The round pod of a spinning, flying toy holds a motor and a circuit board. Design the lid for its open end. Datum: the pod's mouth plane, heights into the pod; angles from the motor's direction.

- Pod at the mouth: bore 26.7, outside 28.8 mm.
- Board: 26.5 across, 0.8 thick, to be held with its outer face at height 1.0 against three bosses.
- Three thread-forming 1.4 x 6 screws at radius 12.3, at 0, 120 and 240°, enter those bosses at height 1.8.
- Two notches in the pod's wall, open at the mouth, need closing under a socket (8.4 wide, at 47.5°) and a switch (4.4 wide, at 150°).
- Motor: 7 mm can, axis at radius 6.75, rear rim at 2.6. Knocks must not drive it out, and it needs cooling air through a slot in the board behind it. The slot is 3.2 wide, its end arcs centred at radius 6.75, 12° and at radius 8.75, -14°.
- A charge lamp shines outward at radius 9.2, at 86°.
- A turning 4.5 mm boss passes through the centre; its hub turns 2.2 mm outside the mouth.
- 500,000 a year.

One lid has to clamp, close, stop and ventilate, so I mould it in ABS with every feature along the axis.

The plate is 28.6 mm across and 1 mm thick, which leaves 1.2 mm to the turning hub. A lip 1 mm high fits the pod's bore and carries the board at its height. Two tongues, 0.15 mm narrower than the notches, grow out of the lip and fill the wall under socket and switch.

The screw heads would come near the hub, so they are sunk 0.4 mm in notches of the rim. A post 1.8 mm thick rises through the board's slot and ends 0.2 mm behind the motor's rim: it catches the motor after a knock but does not press on it. Beside it a slot 3.2 mm wide lets in air. The lamp has a 2 mm hole, and the centre a 5.4 mm one, 0.45 mm clear of the boss all round.

The model, in CadQuery:

```python
"""Pod cover. Closes the pod: its lip carries the board, two tongues fill the notches under socket and switch, a post backs the motor and a slot lets air in.

The solid's z = 0 is the plate's outer face, 1 mm outside the pod's mouth; z rises into the pod, and the motor lies at -25 degrees.
POD_FACE, POD_MOUTH, POD_CEILING, COVER_Z and the notches' tops count from a plane 22.3 mm above the mouth."""

import math
import cadquery as cq

DRAFT = 0.6  # degrees
SCREW_CLEAR = 1.55
SCREW_POCKET = 3
POD_BORE_R = 13.35
POD_FACE = -2.7
POD_MOUTH = -22.3
POD_CEILING = POD_FACE - 1
MOTOR_ANGLE, USB_ANGLE, SWITCH_ANGLE = -25, 22.5, 125
POD_SCREW_R = 12.3
POD_SCREWS = 3
USB_NOTCH, SWITCH_NOTCH = (8.4, -17.5), (4.4, -18.9)  # width, top
COVER_R, COVER_T, COVER_LIP, COVER_HOLE, COVER_SINK = 14.3, 1, 1, 5.4, 0.4
COVER_Z = POD_MOUTH - COVER_T
BOARD_T = 0.8
LAMP, LAMP_HOLE = (0.7, 9.2), 2  # the charge lamp shines through the cover
MOTOR_STOP, MOTOR_STOP_D, MOTOR_STOP_GAP = (8.9, -2.4), 1.8, 0.2  # a post of the cover behind the motor's rim
VENT_START = (6.6, 1.4)
COVER_VENT_END = (7.3, 0)
VENT_W = 3.2
MOTOR_L = 16


def polar(r, angle):
    return r * math.cos(math.radians(angle)), r * math.sin(math.radians(angle))


def in_pod(u, v):
    """Plan position of a point that lies u toward the motor and v across."""
    return polar(math.hypot(u, v), MOTOR_ANGLE + math.degrees(math.atan2(v, u)))


def vent(end):
    """The cooling slot behind the motor, through the plate."""
    du, dv = end[0] - VENT_START[0], end[1] - VENT_START[1]
    middle = in_pod(*[(a + b) / 2 for a, b in zip(VENT_START, end)])
    angle = MOTOR_ANGLE + math.degrees(math.atan2(dv, du))
    return cq.Workplane("XY").center(*middle).slot2D(math.hypot(du, dv) + VENT_W, VENT_W, angle).extrude(COVER_T)


lip = POD_BORE_R - 0.1
cover = (
    cq.Workplane("XZ")
    .moveTo(COVER_HOLE / 2, 0)
    .lineTo(COVER_R - 0.6, 0)
    .tangentArcPoint((COVER_R, 0.6), relative=False)
    .lineTo(COVER_R, COVER_T)
    .lineTo(lip, COVER_T)
    .lineTo(lip - 0.2, COVER_T + COVER_LIP)
    .lineTo(lip - 1.1, COVER_T + COVER_LIP)
    .lineTo(lip - 1.1, COVER_T + 0.25)
    .tangentArcPoint((lip - 1.1 - 0.25, COVER_T), relative=False)
    .lineTo(COVER_HOLE / 2, COVER_T)
    .close()
    .revolve(360, (0, 0, 0), (0, 1, 0))
)
inside = cq.Workplane("XY").workplane(offset=COVER_T)
bosses = (
    inside.polarArray(POD_SCREW_R, MOTOR_ANGLE, 360, POD_SCREWS)
    .circle(SCREW_POCKET / 2 + 0.6)
    .extrude(COVER_LIP)
    .intersect(inside.circle(lip - 0.4).extrude(COVER_LIP))
)
cover = cover.union(bosses)

# The tongues grow out of the lip, and pass the board's edge flush with the pod's bore
for inner, height in ((lip - 0.4, COVER_LIP), (POD_BORE_R, COVER_LIP + BOARD_T - 0.25)):
    ring = inside.circle(COVER_R).circle(inner).extrude(height)
    for angle, (width, _) in ((USB_ANGLE, USB_NOTCH), (SWITCH_ANGLE, SWITCH_NOTCH)):
        tongue = (
            inside.transformed(rotate=(0, 0, angle))
            .center(POD_BORE_R, 0)
            .rect(4, width - 0.15)
            .extrude(height)
            .intersect(ring)
        )
        cover = cover.union(tongue)

# The screws lie sunk in notches of the rim
screws = (
    cq.Workplane("XY")
    .polarArray(POD_SCREW_R + 1, MOTOR_ANGLE, 360, POD_SCREWS)
    .slot2D(2 + SCREW_CLEAR, SCREW_CLEAR)
    .extrude(COVER_T + COVER_LIP)
)
notches = (
    cq.Workplane("XY")
    .polarArray(lip - 0.35 + SCREW_POCKET / 2, MOTOR_ANGLE, 360, POD_SCREWS)
    .rect(SCREW_POCKET, SCREW_POCKET)
    .extrude(COVER_T + COVER_LIP)
)
sinks = (
    cq.Workplane("XY")
    .polarArray(POD_SCREW_R + SCREW_POCKET / 2, MOTOR_ANGLE, 360, POD_SCREWS)
    .slot2D(2 * SCREW_POCKET, SCREW_POCKET)
    .extrude(COVER_SINK)
)
cover = cover.cut(screws).cut(notches).cut(sinks)

lamp = cq.Workplane("XY").center(*in_pod(*LAMP)).circle(LAMP_HOLE / 2).extrude(COVER_T)
cover = cover.cut(lamp).cut(vent(COVER_VENT_END))

motor_stop = (
    inside.center(*in_pod(*MOTOR_STOP))
    .circle(MOTOR_STOP_D / 2)
    .extrude(POD_CEILING - MOTOR_L - MOTOR_STOP_GAP - COVER_Z - COVER_T, taper=DRAFT)
)
result = cover.union(motor_stop)
```
